When the carriage of a linear stage runs to the far end, it bares the base from x 42 on, with wire troughs and soldered connectors. This part covers them. x runs from the base's centre to the connector end at 125, y across, heights from the table.
- Seat: height 11.5, between walls at y ±25.5. From x 107 it widens to y ±51, with 5.5 mm corner radii.
- M2.5 threads in the seat: x 68 and 100, y ±10.
- A steel magnet track passes at height 15.5.
- Connector bodies begin at x 118 and rise above the seat. Their solder cups, at up to 48 V, lie about 1 mm below it, between y ±47.
- A board's plug at x 40, y -4 sends its wires under the cover's edge near x 50, y -6.
- No load but wiping with isopropanol.
- 300 a year.

Live solder cups lie 1 mm below this cover and steel moves just above it, so it must insulate. Glass-epoxy laminate does that and stays flat. At 1.5 mm thick it leaves 2.5 mm below the track.

It begins at x 45, close to where the carriage's end stops, and has 0.3 mm of play to the walls. Two wings reach out to y ±49 over the outer connectors' cups. The connector bodies stand higher than the seat, so the cover ends at x 117.7, 0.3 mm before them. A notch 9 mm deep and 12 mm wide in the other end leaves room for the plug's wires.

Four countersunk holes keep the screw heads out of the track's way. The countersinks are 0.95 mm deep, so 0.55 mm of straight hole remains below them. The outline is routed with a 1 mm carbide cutter, since a laser would char the laminate's edge, and char conducts. The cutter leaves 0.5 mm radii in the two inner corners at the wings, which still clear the base's corners by 0.2 mm. The holes are then drilled and countersunk.

The model, in OpenSCAD:

```openscad
// Wire cover. Shuts the troughs and the bays with the solder cups, wherever the carriage bares them
// z = 0 is its underside, which lies on the seat at height 11.5.

$fn = 96;
eps = 0.01;

CLEAR = 2.9;  // M2.5
SINK = 4.8;

LENGTH = 250;
LEDGE_Y = 25.5;
GUIDE_Y = 49;
BOARD_PLUG_Y = -4;
BAY_X = 107;
BAY_R = 5.5;
DSUB_BACK = 7;
COVER_X = 45;
COVER_T = 1.5;
COVER_PLAY = 0.3;
COVER_SCREWS = [for (x = [68, 100], y = [-10, 10]) [x, y]];

// A rectangle, given by its edges.
module span(u0, u1, v0, v1, r = 0) {
    translate([u0 + r, v0 + r])
        offset(r = r)
            square([u1 - u0 - 2 * r, v1 - v0 - 2 * r]);
}

module outline() {
    difference() {
        union() {
            span(COVER_X, LENGTH / 2, -LEDGE_Y + COVER_PLAY, LEDGE_Y - COVER_PLAY, 2);
            span(BAY_X + COVER_PLAY, LENGTH / 2, -GUIDE_Y, GUIDE_Y, BAY_R);
        }
        span(LENGTH / 2 - DSUB_BACK - COVER_PLAY, LENGTH / 2 + eps, -GUIDE_Y - eps, GUIDE_Y + eps);
        translate([COVER_X, BOARD_PLUG_Y - 2])
            span(-9, 9, -6, 6, 3);
    }
}

// A countersunk through hole, with its mouth at the top of the cover.
module screw_hole() {
    sink_depth = (SINK - CLEAR) / 2;
    translate([0, 0, -eps])
        cylinder(d = CLEAR, h = COVER_T + 2 * eps);
    translate([0, 0, COVER_T - sink_depth])
        cylinder(r1 = CLEAR / 2, r2 = SINK / 2 + eps, h = sink_depth + eps);
}

difference() {
    linear_extrude(COVER_T)
        outline();
    for (p = COVER_SCREWS)
        translate(p)
            screw_hole();
}
```
